Wanted: a former for the coil of a motor's holding brake, 6,000 a year.

- It carries 4,000 turns of enamelled copper wire, 0.19 mm bare and about 0.215 mm over the enamel. The coil works at 90 V DC and reaches 120 °C.
- It drops into a steel groove from 58 to 86 mm across and 21 mm deep, open at one end. Resin is then poured round it.
- Resin must be able to flow between the former and the groove's outer wall.
- At least 1.5 mm must remain between wire and outer wall.
- The wire is machine-wound under tension, and the former must not spread into the groove's opening.
- Flame-retardant.

Heat, winding tension and flame class lead to glass-filled PBT, grade V0. A spool needs its winding space opened from the side, so it is moulded with two slides between the cheeks.

The bore is 58.3 mm and opens to 58.7 at one end as draft. The outside is 84 mm, which leaves 1 mm all round for the resin, and the length is 20 mm, 1 mm below the groove's mouth.

The cheeks are 1.2 mm thick at their roots. The core's wall runs from 1.15 mm at the bore's wide end to 1.35 mm at the other. The winding space then starts at 61 mm and is 17.6 mm wide. It takes about 81 wires a layer, so 4,000 turns need 50 layers: 10.7 mm if they stack squarely, less when they nest. The wire ends at about 82.6 mm and keeps 1.7 mm from the steel.

The cheeks thin by 0.2 mm toward the rim, which lets the slides draw. Small 0.5 mm radii strengthen their roots.

CAD program (OpenSCAD, mm):

```openscad
// Brake bobbin.

$fn = 180;

COIL_GROOVE = [58, 86, 21];
BOBBIN_D = 84;
BOBBIN_L = 20;
BOBBIN_WALL = 1.2;

BOBBIN_BORE = COIL_GROOVE[0] + 0.3;
BOBBIN_CORE_D = BOBBIN_BORE + 0.3 + 2 * BOBBIN_WALL;
CHEEK_LEAN = 0.2;
CORNER_R = 0.5;

// The room for the wire, between cheeks that lean apart.
module bobbin_window(diameter) {
    spread = CHEEK_LEAN * (diameter - BOBBIN_CORE_D) / (BOBBIN_D - BOBBIN_CORE_D);
    offset(r = CORNER_R, $fn = 48)
        offset(delta = -CORNER_R)
            polygon([
                [BOBBIN_CORE_D / 2, BOBBIN_WALL],
                [diameter / 2, BOBBIN_WALL - spread],
                [diameter / 2, BOBBIN_L - BOBBIN_WALL + spread],
                [BOBBIN_CORE_D / 2, BOBBIN_L - BOBBIN_WALL]
            ]);
}

module bobbin() {
    rotate_extrude()
        difference() {
            polygon([
                [(BOBBIN_BORE + 0.4) / 2, 0],
                [BOBBIN_D / 2, 0],
                [BOBBIN_D / 2, BOBBIN_L],
                [BOBBIN_BORE / 2, BOBBIN_L]
            ]);
            // runs past the rim, so that only the corners at the core are round
            bobbin_window(BOBBIN_D + 4 * CORNER_R);
        }
}

bobbin();
```
